- Covers the screw at each end of a toy cannon's tilt hinge, and looks like part of the hinge.
- Seat: a round hole in the ABS side cheek, 9.6 mm across and 3.1 deep from the outer face. This face is flat round the hole, but in front it ends 7.4 mm from the hole's centre, in a 45° chamfer.
- In the hole: a washer 6 mm across on the floor, and a screw head 4.4 across that ends 0.6 below the face. The cap must not touch them, as they turn with the barrel.
- It is pushed in by thumb at the end of the line, and stays in when the car tumbles. For service it comes out without a tool and goes back.
- Splashed with water; handled by children.
- 400,000 a year.

It has to hold in a plain hole, come out by hand and go back, which suits a soft plug better than a hard snap. I mould it in a hard grade of TPE.

The spigot is 2.8 mm long, so it stops short of the seat's floor. A bead round it measures 10.1 mm and is squeezed 5% in the 9.6 mm hole; a tapered end leads it in. The bead is soft enough to strip out of the mould, so no slide is needed.

Inside, a hollow 7.2 mm wide passes the washer with 0.6 mm all round while the cap is loose, and with about 0.3 once the seat has squeezed the bead in. It runs on beyond the face, well clear of the screw's head. The rim is 15.4 mm across. It hides the hole's edge by 2.9 mm. A plain rim would give a fingernail no way in: it lies flat on the cheek, and where it stands out over the chamfer in front, the gap is only 0.3 mm, less than a nail's thickness. So the rim has a notch in its underside, 8 mm wide, 0.8 high and 1.5 deep from the edge. It is turned to the front, where the chamfer opens the gap to about 1 mm; if the cap goes back another way round, the nail still has 0.8. Over the notch the rim's edge is only 0.4 mm thick, but the nail reaches 0.7 mm further in, under the thick step. Outside, the cap rises in steps to 5.4 mm.

CAD program (CadQuery, mm):

```python
"""Hinge cap. A plug of hard TPE: its bead is squeezed 5% in the seat, and a fingernail lifts it out by a notch. Its axis is z, from the cheek's face; x runs back."""

import cadquery as cq

CAP_SEAT = 9.6

r = CAP_SEAT / 2
cap = (
    cq.Workplane("XZ")
    .polyline([(0, 5.4), (2.3, 5.4), (2.9, 4.8), (3, 3.3), (6.2, 3.3), (6.8, 2.7), (6.9, 1.2), (7.5, 1.2), (7.7, 0), (r + 0.05, 0), (r + 0.05, -0.6), (r + 0.25, -1), (r + 0.25, -2), (r - 0.3, -2.8),
               (r - 1.2, -2.8), (r - 1.3, 1.6), (1.6, 1.7), (1.5, 4), (0, 4)])
    .close()
    .revolve(360, (0, 0), (0, 1))
)

# the fingernail's notch, 0.8 high in the rim's underside, over the chamfer in front
notch = cq.Workplane("XY").box(2, 8, 2 * 0.8).translate((1.5 - 7.7 - 2 / 2, 0, 0))

result = cap.cut(notch)
```
